A rover's wheels hang on hollow, oil-filled side arms. This piece closes the arm's inboard side and carries its pivot.

Origin on the pivot; x lengthwise, y up; mm.

- Case rim: stretched round circles of radius 85 at (0, 0), (±440.5, −119) and (±440.5, −125). Its wall is 11 wide, 21 above the pivot, and is tapped to suit.
- Pivot tube, from inboard: spigot 60, flange 130 with eight M8 threads on 104. Moment 760 N m.
- Two stop pins, 25 diameter, pass through at (±100, −185.8), are located here and must not leak.
- A link is clamped by an M12 bolt at (578, −175); 3.9 kN.
- A bracket foot stands 4.8 inboard of this piece, over x 401 to 521, from y 75 up. The arm tilts ±17.3 degrees past it.
- Six a year, half for each side of the rover.

The pivot's 760 N m passes through this piece into the case, so it is a plate and not a thin lid: 12.7 mm 6061-T6, laser cut. The small holes are drilled and the seal grooves milled.

One shape serves both sides of the rover by turning it over. For that, the O-ring grooves round the stop pins lie at mid-thickness, with 4.7 mm of metal on each side. They are 3.3 mm wide and 2 mm deep from the pin.

Six M8 screws sit in the thick wall above the pivot, and 22 M6 go round the rest. The wheels push up outboard, so the moment presses the top edge together and pulls at the lower one. Across 290 mm that is 2.6 kN, or 0.26 kN on each of the ten M6 along it. No screw sits above the axles, because a 6 mm head wouldn't pass the foot at 4.8 mm.

A tab tapers from the axle's end to the link bolt. The 60.3 mm centre hole takes the pivot tube's spigot with 0.3 mm of play.

The model, in FreeCAD:

```python
"""Rocker cover."""

import math
import FreeCAD as App
import Part
from FreeCAD import Vector

PLATE_13 = 12.7
CLEAR = {2.5: 2.9, 3: 3.4, 4: 4.5, 5: 5.5, 6: 6.6, 8: 9, 10: 11, 12: 12.5}
TYRE_R = 305
HALF_BASE = 428.5
BEAM_Z = 315
PIVOT_Z, ROCK = 430, 16
PIVOT_CIRCLE = 104
CASE_R = 85
CASE_WALL = 11
END_SCREW_ANGLE = 20  # keeps the upper end screw's head below the bracket foot at the full 17.3 degrees of tilt
AXLES = [(s * HALF_BASE, TYRE_R - PIVOT_Z) for s in (-1, 1)]
THROW = 6
STOP_PIN_X = 100
STOP_PIN_D = 25
PIN_GROOVE = (3.3, 2)
BUFFER_H = 20
SHOE_RISE = 16
STOP_PIN_Y = (BEAM_Z - BUFFER_H - SHOE_RISE - PIVOT_Z - STOP_PIN_X * math.sin(math.radians(ROCK))) / math.cos(math.radians(ROCK))
BOSS_Y = 428
BOSS_L = 100
BUSH_L = 50
WING_Y = BOSS_Y + BOSS_L + BUSH_L  # the link bolt's x
LINK_LOW_Z = 255


def polar(r, angle, at=(0, 0)):
    return at[0] + r * math.cos(math.radians(angle)), at[1] + r * math.sin(math.radians(angle))


def circle_of(d, count, start=0, at=(0, 0)):
    return [polar(d / 2, start + 360 * k / count, at) for k in range(count)]


def drill(points, d, depth, top=PLATE_13):
    """Cylinders to cut, from the level `top` down."""
    return [Part.makeCylinder(d / 2, depth, Vector(x, y, top - depth)) for x, y in points]


def prism(outline, z0, z1):
    return outline.translated(Vector(0, 0, z0)).extrude(Vector(0, 0, z1 - z0))


def stretched(circles):
    """A face stretched round circles (x, y, radius), given anticlockwise."""
    normals = [math.degrees(math.atan2(b[1] - a[1], b[0] - a[0]) - math.acos((a[2] - b[2]) / math.dist(a[:2], b[:2])))
               for a, b in zip(circles, circles[1:] + circles[:1])]
    edges = []
    for k, (a, b) in enumerate(zip(circles, circles[1:] + circles[:1])):
        start, sweep = normals[k - 1], (normals[k] - normals[k - 1]) % 360
        edges += [Part.Arc(*(Vector(*polar(a[2], start + sweep * f, a), 0) for f in (0, 0.5, 1))).toShape(),
                  Part.LineSegment(Vector(*polar(a[2], normals[k], a), 0), Vector(*polar(b[2], normals[k], b), 0)).toShape()]
    return Part.Face(Part.Wire(edges))


AXLE_FAR = (HALF_BASE + 2 * THROW, AXLES[1][1])  # where a worn chain has its axle
AXLE_HIGH = (AXLE_FAR[0], AXLE_FAR[1] + THROW)


def rocker_outline(r, crown):
    return stretched([(-AXLE_HIGH[0], AXLE_HIGH[1], r), (-AXLE_FAR[0], AXLE_FAR[1], r), (*AXLE_FAR, r), (*AXLE_HIGH, r), (0, 0, crown)])


def rocker_screws():
    """The cover's screws by size: M8 in the thick wall above the pivot, M6 round the rest.
    There is none above the axles, where the cover swings past the bracket foot."""
    r, normal = CASE_R - CASE_WALL / 2, 90 + math.degrees(math.atan2(AXLE_HIGH[1], AXLE_HIGH[0]))

    def on_top(out, shares):
        return [polar(out, normal, (AXLE_HIGH[0] * f, AXLE_HIGH[1] * f)) for f in shares]

    half = {8: on_top(CASE_R - 9, (0.06, 0.17, 0.28)),
            6: [*((x, AXLE_FAR[1] - r) for x in range(50, 450, 95)), polar(r, -30, AXLE_FAR), polar(r, END_SCREW_ANGLE, AXLE_HIGH),
                *on_top(r, (0.43, 0.57, 0.71, 0.85))]}
    return {m: [(s * x, y) for s in (-1, 1) for x, y in points] for m, points in half.items()}


STOP_PINS = [(s * STOP_PIN_X, STOP_PIN_Y) for s in (-1, 1)]

eye = (WING_Y, LINK_LOW_Z - PIVOT_Z)
part = prism(rocker_outline(CASE_R, CASE_R), 0, PLATE_13)
part = part.fuse(prism(stretched([(*AXLES[1], CASE_R - 20), (*eye, 20)]), 0, PLATE_13)).removeSplitter()

holes = []
for m, points in rocker_screws().items():
    holes += drill(points, CLEAR[m], PLATE_13)
holes += drill(circle_of(PIVOT_CIRCLE, 8, 22.5), CLEAR[8], PLATE_13)
holes += drill(STOP_PINS, STOP_PIN_D + 0.3, PLATE_13)
holes += drill([eye], CLEAR[12], PLATE_13)
holes += drill([(0, 0)], 60.3, PLATE_13)
part = part.cut(holes)
part = part.cut(drill(STOP_PINS, STOP_PIN_D + 2 * PIN_GROOVE[1], PIN_GROOVE[0], (PLATE_13 + PIN_GROOVE[0]) / 2))

result = part
Part.show(result)
```
